The rear wall of an incubator chamber is a removable 1 mm sheet standing in front of the chamber's welded stainless back. Fans and heaters work in the space between. This part holds one upper side of the wall at its distance.

The gap from the back sheet to the wall's rear face is 65 mm. The wall has two 4.8 mm holes, one 140 mm above the other, for 4.2 mm tapping screws driven from the chamber. Take the upper hole as datum: the ceiling is 16 mm above it, a heater's mounting tab ends 36 mm to the side nearer the chamber's middle, and the side wall is 77 mm away on the other.

The wall weighs about 2.5 kg and is pushed by hand when wiped. Air is moist and warm, up to 65 °C in the chamber and hotter near the heaters. Two per machine, 1,600 a year; left and right should be one part.

A channel bridges the 65 mm gap with two folds: one flange against the back, a web, and one flange behind the wall. It is 1.5 mm stainless 304, which stands the moist heat and can be welded to the stainless back. The rear flange is therefore plain.

The front flange has two 3.3 mm pilot holes, 140 mm apart, into which the tapping screws cut. No nut has to be held in a space that the wall closes.

Flanges are 24 mm wide. The screw line lies 10 mm from their free edge and 14 mm from the web's outer face, so the screw points run clear inside the channel. The length is 160 mm, 10 mm past each hole, which leaves 6 mm to the ceiling.

The piece is symmetrical about mid-height, so turned end for end it serves the other side.

The part in FreeCAD (millimetres):

```python
"""Wall bracket.

Z points up and Y to the back sheet. The origin is at mid-height on the screw line, 550 mm in front of the wall's rear face;
the upper hole, the brief's datum, is at x = 0, z = 70.
"""

import FreeCAD as App
import Part
from FreeCAD import Vector


def both(*places):
    """Each place and its mirror image across x = 0, the left one first."""
    return [(side * x, *rest) for x, *rest in places for side in (-1, 1)]


PILOT = 3.3
SKIN = 1
WALL_Y = 549
BACK = 615
WALL_SCREWS = both((385, 465), (385, 605))
BRACKET_T = 1.5
Y = Vector(0, 1, 0)


def rounded_block(x, y, z, radius):
    """A box between the given spans, with its two upright edges at high x rounded."""
    height = z[1] - z[0]
    block = Part.makeBox(x[1] - x[0], y[1] - y[0], height, Vector(x[0], y[0], z[0]))
    edges = [e for e in block.Edges
             if abs(e.CenterOfMass.x - x[1]) < 0.01 and abs(e.CenterOfMass.z - (z[0] + height / 2)) < 0.01]
    return block.makeFillet(radius, edges)


def about(middle, size):
    return middle - size / 2, middle + size / 2


rows = about(0, WALL_SCREWS[2][1] - WALL_SCREWS[0][1])
span = (rows[0] - 10, rows[-1] + 10)

outside = rounded_block((-10, 14), (WALL_Y + SKIN, BACK), span, 2 * BRACKET_T)
inside = rounded_block((-10, 14 - BRACKET_T), (WALL_Y + SKIN + BRACKET_T, BACK - BRACKET_T), span, BRACKET_T)
bracket = outside.cut(inside)

for z in rows:
    bracket = bracket.cut(Part.makeCylinder(PILOT / 2, 5, Vector(0, WALL_Y, z), Y))

result = bracket
Part.show(result)
```
